Behind each vacuum cup of a door gripper a hollow steel stem, 11.95 mm in diameter, slides 20 mm against a spring, and this piece guides it. It passes through a 16.3 mm hole in an 8 mm plate, is held by M16 × 1 nuts 8 mm thick on both sides, and must be adjustable along its axis by about 15 mm. The spring is 18 mm outside, of 1.1 mm wire, and 34 mm long at rest between this piece and the cup's joint. In the worst case 169 N acts across the stem, 88 mm in front of the plate. No grease may be used near painted doors. Two per tool make 24 a year.

Steel on dry steel would gall, so the guide is phosphor bronze, turned from bar and nickel plated on the outside only. The bore is plugged in the plating bath and stays bare bronze, since nickel would gall on the dry stem too and take up part of its 0.05 mm of play. The bore is 12 mm and runs the full 83 mm, because a long guide keeps a side-loaded stem from jamming.

The thread is 42 mm long. Plate and nuts take 24 mm of it, which leaves 18 mm for setting. Behind it a plain nose of 14.4 mm lets the nuts slip on. In front, a 20 mm collar seats the spring and a 15 mm spigot centres it with 0.4 mm of play all round. The spigot is 14 mm long, so with the spring at 34 mm exactly 20 mm of travel is left before its end acts as a solid stop.

The thread's root beside the nut is the weakest place: 169 × 80 = 13.5 N m on 178 mm³ gives 76 MPa, without counting the stem inside.

CAD program (build123d, mm):

```python
"""Stem guide."""

from build123d import *

stem_d = 12
guide_d, guide_nose_d, guide_nose, guide_thread = 16, 14.4, 24, 42  # M16 x 1
guide_collar_d, guide_collar_t, guide_spigot_d, guide_spigot = 20, 3, 15, 14
spring_seat = guide_nose + guide_thread + guide_collar_t


def outline(*corners):
    """A flat shape through corners (x, y), or (x, y, radius) where one is rounded."""
    with BuildSketch() as shape:
        Polygon(*[c[:2] for c in corners], align=None)
        for x, y, *radius in corners:
            if radius:
                fillet(shape.vertices().sort_by_distance((x, y, 0))[0], radius[0])
    return shape.sketch


def half_section(*corners):
    """The half section of a round piece about Z, through corners (radius, z)."""
    return Plane.XZ * outline(*corners)


collar, end = guide_nose + guide_thread, spring_seat + guide_spigot
with BuildPart() as guide:
    revolve(half_section((stem_d / 2, 0), (guide_nose_d / 2, 0), (guide_nose_d / 2, guide_nose),
                         (guide_d / 2, guide_nose + 0.8), (guide_d / 2, collar), (guide_collar_d / 2, collar),
                         (guide_collar_d / 2, spring_seat), (guide_spigot_d / 2, spring_seat),
                         (guide_spigot_d / 2, end - 0.3), (guide_spigot_d / 2 - 0.3, end),
                         (stem_d / 2 + 0.3, end), (stem_d / 2, end - 0.3)), Axis.Z)

result = guide.part
```
